Two of these carry a polycarbonate lid on a pool robot and let it swing open by at least 90°. Datum: the hinge pin's axis; inward is toward the machine, in mm.

- Pin: 3 mm, held by two lugs 20.6 apart.
- Hull wall to clear: 3 thick, its top 15 above the pin, its inner face about 2 outward of the pin at the nearest place.
- Lid: with the lid shut, a flat on its inside runs from 1 outward, 19 up to 3.2 inward, 32 up. Cheeks border it, 20.6 apart at its foot and 20.3 at its top.
- The open lid must come to rest against the hull.
- Load: a push of 20 N on the open lid's far edge, 142 from the pin, shared by two arms.
- Wet, chlorinated, sunlit.
- Needed: 80,000 a year.

The hull's wall stands between pin and lid, so a straight arm would hit it as the lid opens. The arm is therefore a swan neck: a leg runs inward from the pin, then a bend of 18 mm inner radius brings it back over the wall to the lid.

It is moulded in polycarbonate, like the lid, so that the two can be welded. The weld face is about 14 × 20 mm.

The top of the leg doubles as the stop. At 93° it stands upright and meets the wall's inner face. The push gives 10 N × 142 mm = 1.4 N m in each arm. A section 20 mm wide and just under 5 mm thick sees about 18 MPa.

The mould parts in the middle of the width, with 0.6° draft both ways. The pin's hole is 3.15 mm there and opens toward both ends.

The model, in CadQuery:

```python
"""Hinge arm. A swan neck that swings the lid clear of the frame; x points inward, y up, z along the pin."""

import math
import cadquery as cq

FINE = 0.6  # bosses, ribs and bores, degrees
HINGE_W, HINGE_R, HINGE_T, PIN_D = 20, 18, 5, 3
HINGE_LAND = [(-1, 19), (3.2, 32)]  # where the arm is welded to the lid, inward and upward from the pin


def lean(depth, angle=FINE):
    """What a drafted wall gives way over a depth."""
    return abs(depth) * math.tan(math.radians(angle))


(u0, v0), (u1, v1) = HINGE_LAND
outer, top = HINGE_R + HINGE_T, 1.2  # the top of its leg meets the frame and stops the open lid

neck = (
    cq.Workplane("XY")
    .moveTo(0, -3.4)
    .lineTo(outer, top - HINGE_T)
    .lineTo(outer, top)
    .radiusArc((u0 + HINGE_T + 1, outer - 0.5), -outer)
    .lineTo(u1 + 3, v1 - 1)
    .lineTo(u1, v1)
    .lineTo(u0, v0)
    .lineTo(u0, HINGE_R)
    .radiusArc((HINGE_R, top), HINGE_R)
    .lineTo(0, top)
    .close()
)
profile = cq.Sketch().face(neck.val()).circle(3.6).clean()

pin_r = (PIN_D + 0.15) / 2
bore = cq.Solid.makeCone(pin_r, pin_r + lean(HINGE_W / 2), HINGE_W / 2)

result = (
    cq.Workplane("XY")
    .placeSketch(profile)
    .extrude(HINGE_W / 2, taper=FINE)
    .cut(cq.Workplane(obj=bore))
    .mirror("XY", union=True)
)
```
